This panel closes the back of a welding positioner's frame and ties its side walls together. Datum: floor level at mid-width; positions are (across, up), seen from the front.

- Side walls: inner faces 1410 apart. A cross beam ends at 170 up, a cap bar starts at 1005.
- Two 20 mm bearing plates meet its front at 549 either side, up to 260 above its foot. They push back with up to 26 kN each, shared with the beam and the front wall.
- A 25 kg cabinet hangs behind on M10 bolts at (±120, 560) and (±120, 920). Four cable glands, 29 across, pass at 500 up, at -75, -35, 5 and 45.
- Welding socket, 32 across, at (-330, 560), with M5 screws 28 either side.
- M5 screws for clips and earth: (-236, 700), (-348, 700), (-420, 502), (-360, 442), (-150, 495).
- A pendant parks on it by magnets.
- 120 a year.

The magnets ask for steel, and the frame is welded, so this is a flat S235 plate, laser-cut with all its openings but the M5 holes. It fills the space between the walls, the beam and the cap: 1410 x 835. At 12 mm it keeps the side walls square and is deep enough for M5 threads, so the socket, clips and earth wire need no nuts. These seven holes, drawn at the thread's 5 mm, are too narrow to laser-cut well in 12 mm plate: they are drilled 4.2 mm and tapped.

The bearing plates push low down, near the weld to the cross beam, and their outer faces are only 146 mm from the side walls. How much of the 26 kN the panel really takes is to be tested.

The four glands share one round-ended window of 170 x 50, which leaves about 10 mm round them. Separate holes would have to line up with the cabinet's. The cabinet bolts get 11 mm clearance holes, and the socket a 33 mm hole.

The part in OpenSCAD (millimetres):

```openscad
// Rear wall.

$fn = 96;

AXIS_Z = 930;
SIDES = [-1, 1];
PAD_T = 20;
RAIL_H = 150;
RAIL_Y = 715;
BASE_Z = PAD_T + RAIL_H;
WALL_T = 20;
WALL_IN = RAIL_Y - WALL_T / 2;
STRIP_T = 20;
NOSE_R = 95;
WALL_H = AXIS_Z + NOSE_R - STRIP_T - BASE_Z;
PANEL_T = 12;
SOCKET_AT = [-330, 560];
SOCKET_D = 32;
SOCKET_SCREWS = 56;
MOTOR_CABLE = 12;
EARTH_CABLE = 20;
SWITCH_CABLE = 8;
GLAND_Z = 500;
GLAND_Y = [-75, -35, 5, 45];
GLAND_WINDOW = [170, 50];
// [cable, x, y, turn]: where the cable lies on its plate
REAR_CLIPS = [
    [MOTOR_CABLE, -250, 700, 0],
    [EARTH_CABLE, SOCKET_AT[0], 700, 180],
    [SWITCH_CABLE, -420, 490, 90],
    [SWITCH_CABLE, -360, 430, 90]
];
CABINET_Z = 710;
CABINET_BOLTS = [for (s = SIDES, y = [210, -150]) [s * 120, y]];
FRAME_EARTH = [150, -215];
CLEAR_M10 = 11;  // ISO 273

function spoke(r, angle) = r * [cos(angle), sin(angle)];

function clip_screw(clip) = [clip[1], clip[2]] + spoke(clip[0] / 2 + 8, clip[3]);

WALL_BOLTS = [for (p = CABINET_BOLTS) [-p[0], p[1] + CABINET_Z]];
WALL_SOCKET_SCREWS = [for (s = SIDES) SOCKET_AT + [s * SOCKET_SCREWS / 2, 0]];
WALL_THREADS = concat(
    WALL_SOCKET_SCREWS,
    [for (clip = REAR_CLIPS) clip_screw(clip)],
    [[-FRAME_EARTH[0], FRAME_EARTH[1] + CABINET_Z]]
);

module holes(points, d) {
    for (p = points)
        translate(p) circle(d = d);
}

module slot(size) {
    hull()
        for (s = SIDES)
            translate([s * (size[0] - size[1]) / 2, 0]) circle(d = size[1]);
}

module wall() {
    linear_extrude(height = PANEL_T)
        difference() {
            translate([-WALL_IN, BASE_Z]) square([2 * WALL_IN, WALL_H]);
            holes(WALL_BOLTS, CLEAR_M10);
            translate([(min(GLAND_Y) + max(GLAND_Y)) / 2, GLAND_Z]) slot(GLAND_WINDOW);
            holes([SOCKET_AT], SOCKET_D + 1);
            holes(WALL_THREADS, 5);
        }
}

wall();
```
